Vacuum of 51 kPa has to pass from a fixed hose into a hollow spindle that turns at 4,000 rpm, and this part makes the connection. It hangs under an aluminium plate, 6 mm thick, with a 28 hole and three M4 threads on a circle of 40; the spindle's tail, 8 in diameter, comes down through the hole and ends 18 below the plate's underside, a bought dry-running lip seal of 8 x 18 x 5 runs on it, and the hose's elbow screws in from below with a G1/8 thread 6 long. The seal must sit centred on the tail although the threads may be a few tenths off, and it gives off an estimated 3 W; the air drawn through may be damp, and the yearly need is 40.

The seal runs dry, so it needs centring and cooling. The three screw holes are 5 mm for M4 screws: the part is pushed up, the seal finds the tail, and only then are the screws tightened. Aluminium leads the 3 W through a 52 flange into the plate.

The seal goes in from the top, into an 18 seat 7 deep. Air pressure then holds it on its shoulder, with 204 mm² × 0.051 MPa = 10 N. Seat and flange face are turned in one chucking, so that the seal sits square to the tail.

Below it, an 8.8 bore leaves 0.4 round the tail and serves as core hole for the G1/8 thread. The body is 32 long, so the elbow ends at 26, 8 clear of the turning tail. At 26 diameter it leaves room for the screw heads. It is anodised against damp.

CAD program (build123d, mm):

```python
"""Vacuum coupling. Its dry-running seal centres it on the spindle's tail before its screws are tightened; it leads the seal's 3 W into the motor plate."""

from math import cos, radians, sin, tan
from build123d import *

UP = (0, 0, 1)
DOWN = (0, 0, -1)
TAIL_D = 8
COUPLING_H, COUPLING_PCD, COUPLING_FLANGE, COUPLING_SEAL, COUPLING_SEAT = 32, 40, 6, (TAIL_D, 18, 5), 7
COUPLING_D, COUPLING_FLANGE_D = 26, 52
G18, G14 = (9.73, 0.907), (13.16, 1.337)  # pipe threads G1/8 and G1/4
PIPE_PORT = {G18: (8.8, 7.5, 11), G14: (11.8, 9, 13)}  # core hole, depths of thread and core hole
METRIC = {2: (0.4, 2.4, 3.8, 1.5, 4, 1.6), 3: (0.5, 3.4, 5.5, 2.5, 5.5, 2.4), 4: (0.7, 4.5, 7, 3, 7, 3.2), 5: (0.8, 5.5, 8.5, 4, 8, 4.7),
          6: (1, 6.6, 10, 5, 10, 5.2), 8: (1.25, 9, 13, 6, 13, 6.8)}
STANDING = (Align.CENTER, Align.CENTER, Align.MIN)
CUT = Mode.SUBTRACT


def polar(r, angle):
    return r * cos(radians(angle)), r * sin(radians(angle))


def circle_of(d, count, start=0):
    return [polar(d / 2, start + 360 * k / count) for k in range(count)]


def facing(at, way):
    """The place whose z axis points that way."""
    return Location(Plane(at, z_dir=way))


def disc(d, z0, z1, at=((0, 0),), mode=Mode.ADD):
    with Locations(*[(x, y, z0) for x, y in at]):
        Cylinder(d / 2, z1 - z0, align=STANDING, mode=mode)


def bore(d, z0, z1, at=((0, 0),)):
    disc(d, z0, z1, at, CUT)


def peg(d, length, way, *starts, mode=Mode.ADD):
    with Locations(*[facing(start, way) for start in starts]):
        Cylinder(d / 2, length, align=STANDING, mode=mode)


def drill(d, depth, way, *starts):
    peg(d, depth, way, *starts, mode=CUT)


def pipe_port(size, way, *starts):
    core, threaded, deep = PIPE_PORT[size]
    drill(size[0], threaded, way, *starts)
    drill(core, deep, way, *starts)


def lead_in(d, size, way, *mouths, angle=45):
    """Widens the mouths of holes by size a side."""
    with Locations(*[facing(mouth, way) for mouth in mouths]):
        Cone(d / 2 + size, d / 2, size / tan(radians(angle)), align=STANDING, mode=CUT)


COUPLING_SCREWS = circle_of(COUPLING_PCD, 3)

with BuildPart() as coupling:
    disc(COUPLING_FLANGE_D, -COUPLING_FLANGE, 0)
    disc(COUPLING_D, -COUPLING_H, 0)
    chamfer(coupling.edges().group_by(Axis.Z)[0] + coupling.edges().group_by(Axis.Z)[-1], 0.5)
    bore(PIPE_PORT[G18][0], -COUPLING_H, 0)
    bore(COUPLING_SEAL[1], -COUPLING_SEAT, 0)
    lead_in(COUPLING_SEAL[1], 0.5, DOWN, (0, 0, 0), angle=30)
    pipe_port(G18, UP, (0, 0, -COUPLING_H))
    bore(METRIC[4][1] + 0.5, -COUPLING_FLANGE, 0, COUPLING_SCREWS)

result = coupling.part
```
